An encoder head rides on a motor's shaft by its own bearings, and something has to stop it from turning with the shaft while leaving it free to follow. That is this part.

Take the shaft axis as datum. The motor's rear shield offers two M3 threads, 26.5 mm above and below the axis. The head offers two M2 threads, 18 mm left and right, in the same plane. Heat moves the head along the shaft by up to 0.1 mm, and shaft runout shakes it sideways 50 times a second. The only torque is the small bearings' drag, but any twist is a counting error, so there must be no play. A nose 22.5 mm across passes through the middle, and the recess round it is 63 mm wide. It runs at up to 90 °C, for years. Quantity: 100,000 a year.

Soft along the shaft and stiff in rotation points to a thin flat frame, fixed to the shield at top and bottom and to the head at left and right. Screwed joints leave no play.

I stamp it from 301 spring steel, 0.3 mm thick, in one stroke. The legs are 2.5 mm wide on a 36 x 48 mm rectangle, so the nose has ample room and the corners stay inside the recess. In its own plane a leg is over eight times as wide as it is thick, which resists twist.

Even if only the 21 mm of side leg next to a foot bent, 0.1 mm of travel would give 3 x 190,000 x 0.3 x 0.1 / 21² = 39 MPa, far below what the steel endures. Round pads of 7 and 5.5 mm carry the screws, in 3.4 and 2.4 mm holes, and run into the legs with 1 mm radii.

The model, in build123d:

```python
"""Encoder tether."""

import functools
from build123d import *

CLEARANCE = {2: 2.4, 3: 3.4, 4: 4.5}
ENCODER_CIRCLE = 53
SCREW_BOSS_D = 7
TETHER, TETHER_W, TETHER_T, TETHER_R = (36, 48), 2.5, 0.3, 3
POST_D = 5.5


def inset(size, margin):
    return [side - 2 * margin for side in size]


ENCODER_SPOTS = [(0, ENCODER_CIRCLE / 2), (0, -ENCODER_CIRCLE / 2)]
FOOT_SPOTS = [(TETHER[0] / 2, 0), (-TETHER[0] / 2, 0)]


@functools.cache
def tether_face():
    """A frame of four legs: it gives along the shaft and across it, and is stiff against turning."""
    with BuildSketch() as frame:
        RectangleRounded(*inset(TETHER, -TETHER_W / 2), TETHER_R + TETHER_W / 2)
        RectangleRounded(*inset(TETHER, TETHER_W / 2), TETHER_R - TETHER_W / 2, mode=Mode.SUBTRACT)
        for spots, pad in ((ENCODER_SPOTS, SCREW_BOSS_D), (FOOT_SPOTS, POST_D)):
            with Locations(*spots):
                Circle(pad / 2)
        fillet([v for v in frame.vertices() if 0.1 < min(abs(v.X), abs(v.Y)) < SCREW_BOSS_D / 2 - 0.1], 1)
        for spots, screw in ((ENCODER_SPOTS, 3), (FOOT_SPOTS, 2)):
            with Locations(*spots):
                Circle(CLEARANCE[screw] / 2, mode=Mode.SUBTRACT)
    return frame.sketch


with BuildPart() as tether:
    extrude(tether_face(), TETHER_T)

result = tether.part
```
